In a robot's elbow a gear shaft runs in two tapered roller bearings. This part keeps their inner rings apart.

- Shaft: 15.01 mm diameter.
- The inner rings are 17.0 mm apart, and their facing ends are 21 mm across. A 0.5 mm shim, picked at assembly to set the preload, shares that gap.
- A nut clamps rings, shim and this part with about 12 kN.
- All of it turns in a 22 mm bore, in oil, at up to 3,000 rpm.
- The bearing preload depends on the length staying constant and the ends being parallel.
- 120 a year.

With the shim taken off, 16.5 mm is left for the part, which is a plain tube. The wall is the choice. An outside diameter of 20 mm keeps it within the rings' 21 mm ends and leaves 1 mm all round in the 22 mm bore.

The bore is 15.2 mm, so it slides over the shaft and the ring faces alone align it. After 0.3 mm chamfers the end faces have about 100 mm², and 12 kN presses them with 120 MPa. C45 takes that without yielding, so it needs no hardening.

It is turned from tube and faced to length, as the ends are the only surfaces that matter to the preload. The picked shim takes up what error remains in the length.

The part in build123d (millimetres):

```python
"""J4 pinion sleeve."""

import math
from build123d import *

J4_MOTOR_Z = 120
SPUR_POCKET = 32
ADD = Mode.ADD
CUT = Mode.SUBTRACT
CENTRE = ((0, 0),)
TAPERED = {"30202": (11, 10), "32904": (12, 9)}  # ISO 355: widths of cone and cup
SHIM = 0.5  # each shim is picked from a set in steps of 0.01, after measuring


def spot(axis, h, u=0, v=0):
    """The point at h along an axis; u and v are the other two coordinates, in the order x, y, z."""
    return {"x": (h, u, v), "y": (u, h, v), "z": (u, v, h)}[axis]


def on(way, h, u=0, v=0, spin=0):
    """A place whose z points along way ("x", "-y", ...) and whose x points along u."""
    axis = way[-1]
    return Location(Plane(spot(axis, h, u, v), x_dir=spot(axis, 0, 1), z_dir=spot(axis, -1 if way[0] == "-" else 1))) * Rot(0, 0, spin)


def outline(corners):
    """A sketch through corners (u, v) or (u, v, radius)."""
    points = [c[:2] for c in corners]
    if sum(a[0] * b[1] - b[0] * a[1] for a, b in zip(points, points[1:] + points[:1])) < 0:
        points.reverse()
    with BuildSketch(mode=Mode.PRIVATE) as sketch:
        Polygon(*points, align=None)
        for c in corners:
            if len(c) > 2 and c[2]:
                fillet(sketch.vertices().sort_by_distance((c[0], c[1], 0))[0], c[2])
    return sketch.sketch


def turned(profile, axis="z", at=CENTRE, mode=ADD):
    """Revolves a closed profile of (diameter, h) or (diameter, h, radius) about each place."""
    half = Plane.XZ * outline([(p[0] / 2, *p[1:]) for p in profile])
    solid = Solid.revolve(half.face(), 360, Axis.Z)
    add([on(axis, 0, u, v) * solid for u, v in at], mode=mode)


def stepped(start, steps, edge, hollow, through):
    """The profile of steps (diameter, end), with a lead-in chamfer on each edge of the metal."""
    way, out = math.copysign(edge, steps[0][1] - start), 2 * edge * (1 if hollow else -1)
    points = [(0, start)]
    for k, (d, end) in enumerate(steps):
        first = edge and (k == 0 or (steps[k - 1][0] - d) / out > 1.5)
        last = edge and (through if k == len(steps) - 1 else (steps[k + 1][0] - d) / out > 1.5)
        points += [(d + out, start), (d, start + way)] if first else [(d, start)]
        points += [(d, end - way), (d + out, end)] if last else [(d, end)]
        start = end
    return points + [(0, start)]


def shaft(start, *steps, axis="z", at=CENTRE, edge=0.5):
    turned(stepped(start, steps, edge, False, True), axis, at)


def bore(start, *steps, axis="z", at=CENTRE, edge=0.5, through=False):
    turned(stepped(start, steps, edge, True, through), axis, at, CUT)


def sleeve(inside, outside, length):
    """Carries a nut's or screw's force between two inner rings, so that it doesn't pass through the balls or rollers."""
    with BuildPart(mode=Mode.PRIVATE) as ring:
        shaft(0, (outside, length), edge=0.3)
        bore(0, (inside, length), edge=0.3, through=True)
    return ring.part


J4_NOSE = 191
nose = J4_NOSE - J4_MOTOR_Z

result = sleeve(15.2, 20, nose - SPUR_POCKET - 2 * TAPERED["30202"][0] - SHIM)
```
